One flat side is missing from a drive hood that must lift off a robot's carriage with everything that passes through this side still connected. The hood's bent sheet gives the outline: 436 mm deep, 292 mm high, rear top corner of radius 165, front top corner of radius 3.

Positions are from the lower front corner, back and up. Three cables and an air tube leave side by side, 40 mm wide in all, centred 90 mm back and 140 mm up; their opening gets a rubber edge strip. A 25 mm round buffer meets the carriage at 80 and 11 mm. A switch 18 mm wide stands at 177 to 195 mm, up to 18 mm high, with its lead above. An oil pump sits outside at 340 mm on a base 74 x 20 mm, centred 11 mm up; its knob reaches 133 mm. The carriage's edge, 22 mm high, lies behind the lower edge and takes M4 screws.

Two motors inside need air. The belt pulley of one, 57 mm across, turns 1.1 mm behind this side, centred 220 mm back and 68 mm up. 60 a year.

Since the hood goes straight up, every opening that something passes through has to run out at the lower edge. I cut the side from 1.5 mm DC01 by laser; it needs no bend and is welded to the hood's edge. Welding can bow so thin a sheet by more than the 1.1 mm that the pulley leaves, so the side must be straightened afterwards until it bows inward by no more than 0.5 mm there.

The cable opening is an arch 64 mm wide and 160 mm high, centred 90 mm back. With the rubber strip on its edge 60 mm remains for the 40 mm of cables and tube. The same arch lets the buffer through, which spans 67 to 93 mm. The pump's base gets a notch 78 mm wide and 24 mm high. The switch's notch is 28 mm wide and 37 mm high, so its lead has room too.

Eight slots of 86 x 6 mm let warm air out. They sit in two columns behind the cable arch, and all lie above 147 mm, clear of the pump's knob.

Three 4.5 mm holes, 11 mm up, meet the middle of the carriage's edge at 30, 270 and 410 mm.

CAD program (CadQuery, mm):

```python
"""Hood far side. The origin lies on the inner face at the lower edge, 130 behind the lower front corner; x points into the hood, y back, z up."""

import cadquery as cq


def mid(pair):
    return (pair[0] + pair[1]) / 2


CLEAR = {3: 3.4, 4: 4.5, 5: 5.5, 6: 6.6, 8: 9, 10: 11, 12: 13.5, 16: 18}
SHEET = 1.5
ZONE_Y = 56
SLED_Z = (500, 522)
HOOD_Y, HOOD_TOP, HOOD_R = (-130, 306), 792, 165
HOOD_SCREW_Y = (-100, 140, 280)
SLOT, SLOT_COLUMNS, SLOT_ROWS = (86, 6), [-47 + 135 * k for k in range(3)], [697 - 15.5 * k for k in range(8)]
HOOD_INLET_Y = -40
INLET_TOP = 660
PUMP_Y = 210
PUMP_BASE_W = 74
INLET_W = 64


def sheet():
    """The outer face of the sheet; y and z are given as they lie in the robot."""
    return cq.Workplane("YZ", origin=(-SHEET, 0, -SLED_Z[0]))


def panel(u, v):
    return sheet().center(mid(u), mid(v)).rect(u[1] - u[0], v[1] - v[0]).extrude(SHEET)


low = SLED_Z[0] - INLET_W

side = panel(HOOD_Y, (SLED_Z[0], HOOD_TOP))
side = side.edges("|X and >Z and >Y").fillet(HOOD_R)
side = side.edges("|X and >Z and <Y").fillet(2 * SHEET)

vents = [(y, z) for y in SLOT_COLUMNS[1:] for z in SLOT_ROWS[:4]]
side = side.cut(sheet().pushPoints(vents).slot2D(*SLOT).extrude(SHEET))

# cables and buffer
side = side.cut(
    sheet().center(HOOD_INLET_Y, mid((low, INLET_TOP))).slot2D(INLET_TOP - low, INLET_W, 90).extrude(SHEET)
)

pump_w = PUMP_BASE_W + 4
side = side.cut(
    panel((PUMP_Y - pump_w / 2, PUMP_Y + pump_w / 2), (low, SLED_Z[1] + 2)).edges("|X").fillet(3)
)

# zone switch
side = side.cut(panel((ZONE_Y - 12, ZONE_Y + 16), (low, SLED_Z[1] + 15)).edges("|X").fillet(3))

screws = [(y, mid(SLED_Z)) for y in HOOD_SCREW_Y]
side = side.cut(sheet().pushPoints(screws).circle(CLEAR[4] / 2).extrude(SHEET))

result = side
```
